A drone's battery pack is strapped onto a flat metal plate and must neither slide nor rub on screw heads. This part goes between them. Datum: the plate's centre, x right, y to the nose.
- Pack: 25 mm wide in y, longer in x, up to 75 g; landings at 10 g press it down with 7.5 N.
- Screw heads, 2 mm high and 3.8 mm across, at (±18, 0), (0, ±18) and (±25, 0).
- The strap comes up through the plate at y = ±13, with its inner faces at ±12.5.
- The plate has an opening in each quarter. Its edge nearest the centre runs from (14, 8) to (8, 13.5), mirrored in x and y.
- Packs are changed many times a day, in dust.
- 1,000 a year.

Grip and height are the two needs. Silicone sheet grips a shrink-wrapped pack, and 3 mm of it lifts the pack 1 mm clear of the 2 mm screw heads. Under the landing load, 7.5 N on about 550 mm² is 0.014 MPa, so it hardly sinks.

The sheet is self-adhesive, which needs metal under nearly all of the pad. A plain rectangle of the same length and width would hang over the plate's openings. I use a cross instead: 27.4 x 12 mm sideways and 18.4 x 24 mm fore and aft. It stays clear of the openings, ends at the strap and misses every screw head.

The shape is flat, so a steel-rule die cuts it in one stroke. All corners have a 1 mm radius, because a sharp corner is where a pad starts to peel.

The model, in build123d:

```python
"""Battery pad."""

from build123d import *

PAD_T, PAD_WIDE, PAD_LONG, PAD_R = 3, (27.4, 12), (18.4, 24), 1

with BuildPart() as pad:
    with BuildSketch() as outline:
        Rectangle(*PAD_WIDE)
        Rectangle(*PAD_LONG)
        fillet(outline.vertices(), PAD_R)
    extrude(amount=PAD_T)

result = pad.part
```
